- Joins a NEMA 11 stepper to the end of a channel rail, shaft axis 14 mm above the rail's underside. Lengths are from the rail's end.
- Motor: 28 square, 51 long, 280 g, 9.4 W of heat. Pilot 22 x 1.5; four M2.5 threads on a 23 square, which a screw may enter by 2 mm.
- Rail: channel 24.2 wide, floor ridge 4 high, lips' undersides at 7.8 with an 18 opening. Two M2.5 threads, 5 in and 5 either side of centre.
- Coupling: 15 diameter, 23 long, from 4 in front of the motor's face to 16 inside the rail. Its hidden clamp screw, 6 from the motor's face and 5.2 to the side of the shaft's axis, needs a 1.5 mm key from above.
- Must stop the carriage about 1 mm before the coupling, at up to 180 N. The carriage's foot fills the channel between 5.2 and 7.5 high.
- A 30 N knock on the motor's rear must not shift it.
- Yearly need: 5,000.

The motor's heat has to reach the rail, and its screws would sink into plastic. So the flange is metal, and at 5,000 a year it is die-cast in A380. Sole, motor face and pilot seat (22.05 mm) are machined.

The coupling's place makes the flange 11 mm thick. Its corners step back to 8 mm from the motor's face, so M2.5 x 10 screws enter the motor by 2 mm.

The nose sits on the ridge under two M2.5 x 5 button-head screws of about 800 N each. An upward knock tips it about the sole's front edge, 9.5 mm in, and asks 30 x 71.5 / 4.5 / 2 = 240 N of each. Their heads are seated 5.5 mm above the base, to clear the coupling.

Two tongues run on under the lips to 17 mm and stop the carriage. The bore of 15.6 mm clears the coupling by 0.3 mm all round. Two 4.8 mm holes in the top admit the key, with the shaft turned a few degrees to line up.

The model, in CadQuery:

```python
"""Motor flange. The origin is on the base, in the face that meets the rail's end; the nose points to +x."""

from math import radians, tan
import cadquery as cq

DRAFT = 0.6  # degrees; here it only enters the height of the nose's floor
SLOPE = tan(radians(DRAFT))
CAST_DRAFT, CORE_DRAFT = 1.5, 3  # degrees, outside and inside the die casting
STOCK = 0.3  # on moulded and cast faces that are machined
PLAY = 0.15  # on each side of the nose in the rail, whose extrusion strays 0.15 in all
LEAD_IN, ROOT_R = 0.3, 0.6  # chamfer where pieces go together; radius in inside corners
AXIS_Z = 14  # screw centre above the base
RAIL_W, RAIL_H = 27, 9
RAIL_WALL = 1.4
LIP_GAP, LIP_T = 18, 1.2
RIDGE_Z = 4
RIDGE_FOOT_W = 17.6
CHANNEL_W, LIP_Z = RAIL_W - 2 * RAIL_WALL, RAIL_H - LIP_T
SUPPORT_T = 10
SUPPORT_H = 20.5
NOSE_L, NOSE_CHAMFER = 10, 0.5
DECK_Z = 5.2  # underside of the tongues and of the carriage, clear of the heads of the rail's mounting screws
NOSE_W, NOSE_TOP = CHANNEL_W - 2 * PLAY, LIP_Z - 0.2  # a slip fit under the lips
GUSSET_Y = LIP_GAP / 2 - PLAY
GUSSET_TOP = 16.5
GUSSET_TIP = 8.5
NOSE_SCREW_X, NOSE_SCREW_Y = 5, 5  # two from above; the coupling covers them, so they go in before it
LIMITER_L = 2.5
NOSE_HOLE_D = 2.8
NOSE_FLOOR = RIDGE_Z + LIMITER_L + NOSE_SCREW_X * SLOPE  # as cast; the screws' seats are sunk into it
FLANGE_T, FLANGE_WALL, FLANGE_EDGE_R, FLANGE_GUSSET_T = 11, 3, 1.2, 2
FLANGE_PILOT_D, FLANGE_PILOT_L, FLANGE_HOLE_D = 22.05, 2, 2.9  # for the NEMA 11 face
FLANGE_BORE_D = 15.6
CORNER_DEPTH, CORNER_FROM, CORNER_R = 3, 8.9, 2
KEY_HOLE_D, KEY_HOLE_X, KEY_HOLE_Y, KEY_HOLE_DEPTH = 4.8, -6, 7, 11
SIGHT_SLOT_W, SIGHT_SLOT_L, SIGHT_SLOT_DEPTH = 2.5, 3.8, 6.6
TONGUE_L, TONGUE_W = 17, 3  # stop the carriage short of the coupling
SPOT_D, SPOT_Z = 5, 5.5  # sinks the nose screws' heads under the coupling
MOTOR_S = 28
MOTOR_PITCH = 23


def both_sides(half):
    """A symmetric outline from its right half."""
    return [*half, *[(-p[0], *p[1:]) for p in reversed(half)]]


def rounded(width, height, radius):
    """A rectangle with round corners."""
    return cq.Sketch().rect(width, height).vertices().fillet(radius)


def across(x):
    """The plane across the rail at x, with its origin on the screw's axis."""
    return cq.Workplane("YZ", origin=(x, 0, AXIS_Z))


def nose_screws(x):
    return [(x, -NOSE_SCREW_Y), (x, NOSE_SCREW_Y)]


def nose(way, length, draft, gusset_t, root_r):
    """The plate that slides in under the rail's lips, and its two gussets; it points along way * x. Its sole is still to be made flat."""
    sole = RIDGE_Z - 2 * STOCK
    # The foot's flanks run on up into the plate
    foot = [(RIDGE_FOOT_W / 2, sole), (RIDGE_FOOT_W / 2 + 2 * NOSE_CHAMFER, 2 * DECK_Z - sole)]
    plate = [(NOSE_W / 2, DECK_Z), (NOSE_W / 2, NOSE_TOP - NOSE_CHAMFER), (NOSE_W / 2 - NOSE_CHAMFER, NOSE_TOP)]
    gusset = [(GUSSET_Y, NOSE_FLOOR), (GUSSET_Y, GUSSET_TOP + 1)]
    part = (
        cq.Workplane("YZ")
        .polyline(both_sides(plate)).close().extrude(way * length, taper=draft)
        .polyline(both_sides(foot)).close().extrude(way * length, taper=draft)
        .polyline(both_sides(gusset)).close().extrude(way * length, taper=draft)
    )
    # Room between the gussets
    between = (
        cq.Workplane("YZ", origin=(0, 0, (NOSE_FLOOR + SUPPORT_H) / 2))
        .placeSketch(rounded(2 * (GUSSET_Y - gusset_t), SUPPORT_H - NOSE_FLOOR, root_r))
        .extrude(way * length, taper=-draft)
    )
    part = part.cut(between)
    # Lead-in on the tongues' corners, and under the sole's end
    tip, side = way * length, NOSE_W / 2
    corner = (
        cq.Workplane("XY")
        .polyline([(tip, side - 2 * NOSE_CHAMFER), (tip, side), (tip - way * 3 * NOSE_CHAMFER, side)])
        .close()
        .extrude(RAIL_H)
    )
    part = part.cut(corner).cut(corner.mirror("XZ"))
    rise = RIDGE_Z + NOSE_CHAMFER
    ends = (
        cq.Workplane("XZ")
        .polyline([(way * (NOSE_L - rise), 0), (way * NOSE_L, rise), (way * (NOSE_L + 1), rise + NOSE_CHAMFER), (way * (TONGUE_L + 1), DECK_Z), (way * (TONGUE_L + 1), 0)])
        .close()
        .polyline([(0, GUSSET_TOP), (way * NOSE_L, GUSSET_TIP), (way * TONGUE_L, GUSSET_TIP), (way * TONGUE_L, SUPPORT_H), (0, SUPPORT_H)])
        .close()
        .extrude(RAIL_W, both=True)
    )
    return part.cut(ends)


def flange_casting():
    """The motor flange as it leaves the die, with stock on its motor face, in its pilot seat and under its sole."""
    face, slope, core_slope = -FLANGE_T - STOCK, tan(radians(CAST_DRAFT)), tan(radians(CORE_DRAFT))
    part = across(face).placeSketch(rounded(MOTOR_S, MOTOR_S, FLANGE_EDGE_R)).extrude(-face, taper=CAST_DRAFT)
    # The corners step back for the heads of the motor screws
    corners = (
        across(-CORNER_DEPTH)
        .rarray(2 * CORNER_FROM + SUPPORT_T, 2 * CORNER_FROM + SUPPORT_T, 2, 2)
        .placeSketch(rounded(SUPPORT_T, SUPPORT_T, CORNER_R))
        .extrude(CORNER_DEPTH, taper=-CAST_DRAFT)
    )
    part = part.cut(corners)
    # Nose, cut back to two tongues that run on under the lips
    part = part.union(nose(1, TONGUE_L, CAST_DRAFT, FLANGE_GUSSET_T, ROOT_R))
    inner = NOSE_W / 2 - TONGUE_W
    gap = (
        cq.Workplane("XY")
        .polyline([(x, y) for y, x in both_sides([(inner, NOSE_L), (inner + (TONGUE_L - NOSE_L) * slope, TONGUE_L)])])
        .close()
        .extrude(SUPPORT_H)
    )
    part = part.cut(gap)
    # Room for the coupling
    room, bore = FLANGE_PILOT_D / 2 - STOCK, FLANGE_BORE_D / 2
    outline = [
        (face, 0), (NOSE_L, 0), (NOSE_L, bore + NOSE_L * slope), (0, bore), (-FLANGE_WALL, bore + FLANGE_WALL * core_slope),
        (-FLANGE_WALL, room + (face + FLANGE_WALL) * core_slope), (face, room), (face, 0),
    ]
    core = (
        cq.Sketch()
        .polygon(outline)
        .vertices(cq.selectors.NearestToPointSelector((-FLANGE_WALL, room, 0)))
        .fillet(ROOT_R)
    )
    return part.cut(cq.Workplane("XY", origin=(0, 0, AXIS_Z)).placeSketch(core).revolve(360, (0, 0, 0), (1, 0, 0)))


part = flange_casting()
# Sole, and the seats of the nose screws
part = part.cut(cq.Workplane("XY").box(TONGUE_L, RAIL_W, RIDGE_Z, centered=(False, True, False)))
part = (
    part.copyWorkplane(cq.Workplane("XY", origin=(0, 0, SUPPORT_H)))
    .pushPoints(nose_screws(NOSE_SCREW_X))
    .cboreHole(NOSE_HOLE_D, SPOT_D, SUPPORT_H - SPOT_Z, SUPPORT_H)
)
# Motor face, pilot seat and holes for the motor screws
part = part.cut(across(-FLANGE_T - 2 * STOCK).box(2 * MOTOR_S, 2 * MOTOR_S, 2 * STOCK, centered=(True, True, False)))
motor_face = cq.Workplane(cq.Plane(origin=(-FLANGE_T, 0, AXIS_Z), xDir=(0, 1, 0), normal=(-1, 0, 0)))
part = (
    part.copyWorkplane(motor_face)
    .pushPoints([(0, 0)])
    .cskHole(FLANGE_PILOT_D, FLANGE_PILOT_D + 2 * LEAD_IN, 90, FLANGE_PILOT_L)
)
part = part.copyWorkplane(motor_face).rarray(MOTOR_PITCH, MOTOR_PITCH, 2, 2).hole(FLANGE_HOLE_D, FLANGE_T)
# Key holes over the hidden clamp, and a slot over the coupling's collar
top = cq.Workplane("XY", origin=(0, 0, MOTOR_S))
part = part.cut(
    top.pushPoints([(KEY_HOLE_X, KEY_HOLE_Y), (KEY_HOLE_X, -KEY_HOLE_Y)])
    .circle(KEY_HOLE_D / 2)
    .extrude(-KEY_HOLE_DEPTH)
)
part = part.cut(
    cq.Workplane("XY", origin=(0, 0, MOTOR_S)).slot2D(2 * SIGHT_SLOT_L, SIGHT_SLOT_W).extrude(-SIGHT_SLOT_DEPTH)
)

result = part
```
